Each end of a small gripper's extruded body, 28.5 mm wide and 43.2 high with lower corners of R4, needs a cover that also lines up the cylinder's plug. Taking the body's end face and the middle of its underside as datum, two jaws, together 17.51 mm wide and 13.5 high with their tops at height 13.2, slide out through it, on ribs 4.5 mm high at height 6.7 that stand 11.9 apart; 4 mm round sensors slide in at 12.1 to either side, height 20.7; and holes of 3.2 mm at ±10.4, height 15.9, can locate it. The plug, centred at height 25.2, has a 14.2 mm cup 5 deep and a 1.3 mm upright keyway 1.7 deep, starts 0.1 inside the end face, and is held by a horizontal 2.5 mm pin 2.5 inside that face. The pin takes the air's force, not the cover. The top must stay below the body's, which bolts to a bracket, and 8,000 a year are needed.

The cover has to pass jaws and sensors, hold on without screws and turn the plug's cross hole into line. At 8,000 a year a moulding in PA6-GF30 does all of it in one piece.

A hollow boss, 14 mm across and 5 long, enters the plug's cup, and the pin that holds the plug runs through the boss as well. A key 1.1 mm wide and 1.5 long sits in the keyway. Two 2.9 mm pegs in the body's holes stop the cover from turning.

The jaw opening is 0.2 mm larger than the body's guide all round, so the cover never guides the jaws. The skin is 4.5 mm deep overall but mostly cored to 1.6 mm walls with a 1.2 mm rib, to avoid sinks. Behind each peg a solid block is left, about 6 mm wide, 4.9 high and up to 4.5 deep: nearly three times the wall, so it can sink on the outer face or hold a void. Before the mould is made, the outer face needs a recess behind each peg, from 9.7 to 12.5 mm off the middle, from height 15 to 16.7 and 2.9 deep, which leaves no more than about 1.6 mm round it and 1.6 mm under the peg. The cover is 42.7 mm high, which keeps it clear of the bracket. The mould parts at the inner face, with 1° of draft on most walls, and two slides core the pin's hole.

CAD program (CadQuery, mm):

```python
"""End cover. Moulded cover. x = 0 lies on the housing's end, z = 0 at the housing's underside."""

import math
import cadquery as cq

LEAD_IN = 0.3  # chamfer at the mouths of fits
DRAFT, INSIDE_R = 1, 0.5  # of mouldings
BODY_L = 64
GUIDE_W, GUIDE_H = 17.6, 13.4
RIB_Z, RIB_H, RIB_GAP = 6.7, 4.5, 11.9
SLOT_Z = 20.7
BORE_Z = 25.2
PEG_HOLE = (10.4, 15.9)
PIN_X = 29.5
PIN_HOLE = 2.6
COVER_T, COVER_W, COVER_H, COVER_R = 4.5, 28.3, 42.7, 3.9
COVER_PLAY = 0.2  # round the housing's guide
COVER_BEVEL = 0.25
COVER_NOTCH, COVER_NOTCH_Y, NOTCH_BLEND = 4.8, 12.1, 0.35
COVER_WALL, COVER_RIB = 1.6, 1.2
BOSS_D, BOSS_L, BOSS_WALL = 14, 5, 1.4
PEG_D, PEG_L = 2.9, 3
KEY_W, KEY_SPAN, KEY_L = 1.1, 19.4, 1.5  # lines the closure's hole up for the cross pin


def tan(degrees):
    return math.tan(math.radians(degrees))


def drafted(outline, length, taper, play=0.0):
    """A solid along x whose outline shrinks with the taper."""
    near = outline(play)
    far = outline(play - length * tan(taper)).translate((length, 0, 0))
    return cq.Workplane(obj=cq.Solid.makeLoft([near.val(), far.val()]))


def cone(r1, r2, height, base):
    """A cone that stands on its base towards -x."""
    return cq.Workplane(obj=cq.Solid.makeCone(r1, r2, height, cq.Vector(*base), cq.Vector(-1, 0, 0)))


def guide_opening(play=0.0):
    """The I-shaped opening in which the two jaws run, open below."""
    wide, narrow = GUIDE_W / 2 + play, RIB_GAP / 2 + play
    low, high = RIB_Z - RIB_H / 2 + play, RIB_Z + RIB_H / 2 - play
    top = GUIDE_H + play
    half = [
        (wide, top - GUIDE_H - 2),
        (wide, low),
        (narrow, low),
        (narrow, high),
        (wide, high),
        (wide, top),
    ]
    return cq.Workplane("YZ").polyline(half + [(-y, z) for y, z in reversed(half)]).close()


def cover_skin(wall=0.0):
    """The cover's rounded block, or the room that lies a wall inside it."""
    top = COVER_H - wall
    above = (
        cq.Workplane("XZ")
        .polyline([(0, top), (COVER_T, top - COVER_T * tan(2 * DRAFT)), (COVER_T, 2 * COVER_H), (0, 2 * COVER_H)])
        .close()
        .extrude(COVER_W, both=True)
    )
    return (
        cq.Workplane("XY", origin=(0, 0, wall))
        .box(COVER_T - wall, COVER_W - 2 * wall, COVER_H, centered=(False, True, False))
        .edges("not(>Z or <X)")
        .fillet(COVER_R - wall)
        .cut(above)
    )


def cover_notch(play=0.0):
    """One of the two notches through which the sensors slide in."""
    return cq.Workplane("YZ", origin=(0, COVER_NOTCH_Y + COVER_NOTCH, SLOT_Z)).slot2D(
        3 * COVER_NOTCH + 2 * play, COVER_NOTCH + 2 * play
    )


def upper_room(play=0.0):
    """Outline of the hollow above the jaws, wider above the notches."""
    narrow, wide = COVER_NOTCH_Y - COVER_NOTCH / 2 - COVER_WALL + play, COVER_W / 2 + play
    bottom = GUIDE_H + COVER_PLAY + COVER_WALL - play
    step = SLOT_Z + COVER_NOTCH / 2 + COVER_WALL - play
    top = step + COVER_H
    outer_r, inner_r = COVER_WALL + play, COVER_WALL - play
    return (
        cq.Workplane("YZ")
        .moveTo(-wide, top)
        .lineTo(-wide, step)
        .lineTo(-narrow - inner_r, step)
        .tangentArcPoint((-narrow, step - inner_r), relative=False)
        .lineTo(-narrow, bottom + outer_r)
        .tangentArcPoint((-narrow + outer_r, bottom), relative=False)
        .lineTo(narrow - outer_r, bottom)
        .tangentArcPoint((narrow, bottom + outer_r), relative=False)
        .lineTo(narrow, step - inner_r)
        .tangentArcPoint((narrow + inner_r, step), relative=False)
        .lineTo(wide, step)
        .lineTo(wide, top)
        .close()
    )


def leg_room(play=0.0):
    """Outline of the hollow in a leg beside the jaws, with its slot into the rib."""
    leg, rib = GUIDE_W / 2 + COVER_PLAY + COVER_WALL, RIB_GAP / 2 + COVER_PLAY + COVER_WALL
    tip = rib + RIB_H / 2 - COVER_WALL  # centre of the slot's round end
    slot_r, corner_r = RIB_H / 2 - COVER_WALL + play, INSIDE_R + play
    side, top = leg - play, GUIDE_H + play
    return (
        cq.Workplane("YZ")
        .moveTo(side, 0)
        .lineTo(side, RIB_Z - slot_r)
        .lineTo(tip, RIB_Z - slot_r)
        .threePointArc((tip - slot_r, RIB_Z), (tip, RIB_Z + slot_r))
        .lineTo(side, RIB_Z + slot_r)
        .lineTo(side, top - corner_r)
        .tangentArcPoint((side + corner_r, top), relative=False)
        .lineTo(COVER_W, top)
        .lineTo(COVER_W, 0)
        .close()
    )


def cover_room():
    """The hollow in the cover's inner side, round its boss and rib."""
    legs = drafted(leg_room, COVER_T, DRAFT).mirror("XZ", union=True)
    rib = (
        cq.Workplane("ZY", origin=(COVER_T, 0, BORE_Z))
        .rect(2 * COVER_H, COVER_RIB + 0.1)
        .extrude(COVER_T, taper=DRAFT)
    )
    return drafted(upper_room, COVER_T, DRAFT).union(legs).intersect(cover_skin(COVER_WALL)).cut(rib)


floor = COVER_T - COVER_WALL
root, lean = BOSS_D / 2 + floor * tan(DRAFT), (floor + BOSS_L) * tan(DRAFT)

cover = cover_skin().cut(drafted(cover_notch, COVER_T, -DRAFT).mirror("XZ", union=True))
cover = (
    cover.faces()
    .filter(lambda f: f.BoundingBox().zlen > 2 * COVER_NOTCH and f.Center().x > 0.1)
    .edges()
    .filter(lambda e: abs(e.Center().z - SLOT_Z) < COVER_NOTCH)
    .fillet(NOTCH_BLEND)
)
cover = cover.cut(cover_room())
cover = cover.cut(drafted(guide_opening, COVER_T, -DRAFT, COVER_PLAY))
bevel = drafted(guide_opening, COVER_BEVEL, -45, COVER_PLAY)
cover = cover.cut(bevel.translate((COVER_T - COVER_BEVEL, 0, 0)))

# the key stands on the rib
key = cq.Workplane("ZY", origin=(0, 0, BORE_Z)).rect(KEY_SPAN, KEY_W).extrude(KEY_L, taper=5 * DRAFT)
cover = cover.union(key)

# hollow boss, which the cross pin holds
boss = cone(root, root - lean, floor + BOSS_L, (floor, 0, BORE_Z)).edges("<X").chamfer(LEAD_IN)
bore = (
    cone(root - BOSS_WALL - lean, root - BOSS_WALL, floor + BOSS_L, (floor, 0, BORE_Z))
    .edges(">X")
    .fillet(INSIDE_R)
)
cover = cover.union(boss).cut(bore)

for side in (1, -1):
    cover = cover.union(
        cone(PEG_D / 2, PEG_D / 2 - PEG_L * tan(3 * DRAFT), PEG_L, (0, side * PEG_HOLE[0], PEG_HOLE[1]))
    )

pin_hole = (
    cq.Workplane("XZ", origin=(PIN_X - BODY_L / 2, 0, BORE_Z))
    .circle(PIN_HOLE / 2)
    .extrude(COVER_W / 2, both=True)
)
result = cover.cut(pin_hole)
```
